- The part closes the nose of a 14,000 rpm milling spindle and clamps the outer rings of its front bearings.
- Datum: the nose's front face; distances run forward, angles clockwise from the top, seen from the tool.
- Nose: 162 across, bore 110. The first bearing ring (110 outside) lies 3 behind the datum; touch it only outside 100. Threads M6 on a 144 circle at 15, 50, 100, 135, 165, 195, 225, 280, 315 and 345°.
- An open water channel in the nose's face, 119 to 129 across, up to 7 bar, must be closed.
- Seal ring: 127.95 across, from 13 to 26; 8 screws M2.5 on 119.4, from −15°. Air arrives at the datum, radius 74.2, 60°, inside a 6 x 1.5 O-ring set in the nose, and must reach the 2 mm gap round this ring's rear part.
- Turning nut inside: 110 across beyond 14, 96 from 14 to 8, 84 from 8 to 0. No contact.
- Load: up to 19 kN forward from the bearings, at standstill.
- Coolant and chips outside; 300 a year.

Three jobs meet at one joint: clamp the bearings, seal the water, and leave the nut free. The cover is turned from 42CrMo4, and its clamping faces are ground.

A spigot, 109.98 outside and 100 inside, presses on the bearing ring. It is ground to the measured stack so that the joint still stands 0.02 mm open when it touches. The screws close that gap, which clamps the rings by a known amount.

Two grooves, one on either side of the water channel, take 1.5 mm O-rings. Closed, they are 1.13 deep, a squeeze of 25%. Water adds about 3 kN to the bearings' 19, which is about 2.2 kN for each of the ten M6 screws. The clamp comes on top: to press 105 mm of rings, spacer and spigot, about 1650 mm² in section, together by 0.02 mm takes 66 kN at most, or 6.6 kN a screw, and less as the cover bends. Together that is up to 8.8 kN, within the 10 kN or so to which an M6 of class 8.8 is tightened.

The bore steps from 96.8 to 84.8 and follows the nut with 0.4 mm of radial gap, which makes a labyrinth. A recess of 128 centres the seal ring. The air crosses from the outer duct to that ring by one 4 mm drilling, leaning 38 degrees.

The part in OpenSCAD (millimetres):

```openscad
// Front cover. Z points rearward, and the brief's datum, the nose's front face,
// lies at Z = 37. Angles run from X, which is the top, toward Y.

$fn = 96;
ring_fn = 360;
eps = 0.01;

M2_5 = 2.5;
SPIGOT = 0.01;
LABYRINTH = 0.4;
NOSE_R = 81;
SEAL_RING_R = 64;
COVER_Z = 12;
NOSE_Z = 37;
SEAL_RING_END = 24;
STACK_Z = 40;
OUTER_LAND_R = 50;
CLAMP_GAP = 0.02;  // the spigot is ground to the measured bearing stack to leave this gap, which the screws close
COVER_RINGS = [113, 132];  // bores of the O-rings on either side of the nose's water channel
AIR_A = 60;
AIR_LEAN = 38;
FACE_SEAL = 1.15;  // room for a cord of 1.5
COVER_SCREW_R = 72;
COVER_SCREWS = [15, 50, 100, 135, 165, 195, 225, 280, 315, 345];
SEAL_SCREW_R = 59.7;
SEAL_SCREWS = spaced(8, -15);

face_z = NOSE_Z - CLAMP_GAP;
spigot_r = 55 - SPIGOT;

COVER = [
    // outside, with its chamfers
    [NOSE_R - 1.5, COVER_Z], [NOSE_R, COVER_Z + 1.5],
    [NOSE_R, face_z - 0.3], [NOSE_R - 0.3, face_z],
    [spigot_r, face_z],
    [spigot_r, STACK_Z - 0.4], [spigot_r - 0.4, STACK_Z],
    // bore, from the stack back to the seal ring
    [OUTER_LAND_R, STACK_Z], [OUTER_LAND_R, 36],
    [42 + LABYRINTH, 36], [42 + LABYRINTH, 30],
    [48 + LABYRINTH, 30], [48 + LABYRINTH, SEAL_RING_END],
    [SEAL_RING_R, SEAL_RING_END],
    [SEAL_RING_R, COVER_Z + 0.3], [SEAL_RING_R + 0.3, COVER_Z]
];

function spaced(count, first = 0) = [for (k = [0 : count - 1]) first + k * 360 / count];

// Each mouth of a pattern, with Z pointing into the metal; lean is away from the axis.
module places(r, z, angles, lean = 0) {
    for (a = angles)
        rotate([0, 0, a])
            translate([r, 0, z])
                rotate([0, lean, 0])
                    children();
}

// A blind hole that ends in the drill's point; step is the diameter and depth
// of a thread or counterbore.
module drill(d, depth, step = []) {
    rotate_extrude()
        polygon([[0, -eps], [d / 2, -eps], [d / 2, depth], [0, depth + d / 2 * tan(31)]]);
    if (len(step) == 2)
        translate([0, 0, -eps])
            cylinder(d = step[0], h = step[1] + eps);
}

// A ring groove in a face, by its middle radius.
module sink(r, width, z, floor_z) {
    translate([0, 0, floor_z])
        rotate_extrude($fn = ring_fn)
            translate([r - width / 2, 0])
                square([width, z - floor_z + eps]);
}

difference() {
    rotate_extrude($fn = ring_fn)
        polygon(COVER);

    // screws
    places(COVER_SCREW_R, COVER_Z, COVER_SCREWS)
        drill(6.6, 25, [11, 6.5]);

    // seal ring screws
    places(SEAL_SCREW_R, SEAL_RING_END, SEAL_SCREWS)
        drill(2.05, 9, [M2_5, 7]);

    // sealing air
    places(SEAL_RING_R - 3 * tan(AIR_LEAN), SEAL_RING_END - 3, [AIR_A], AIR_LEAN)
        drill(4, 23);

    // face seals
    for (bore = COVER_RINGS)
        sink((bore + 1.5) / 2, 2.1, face_z, NOSE_Z - FACE_SEAL);
}
```
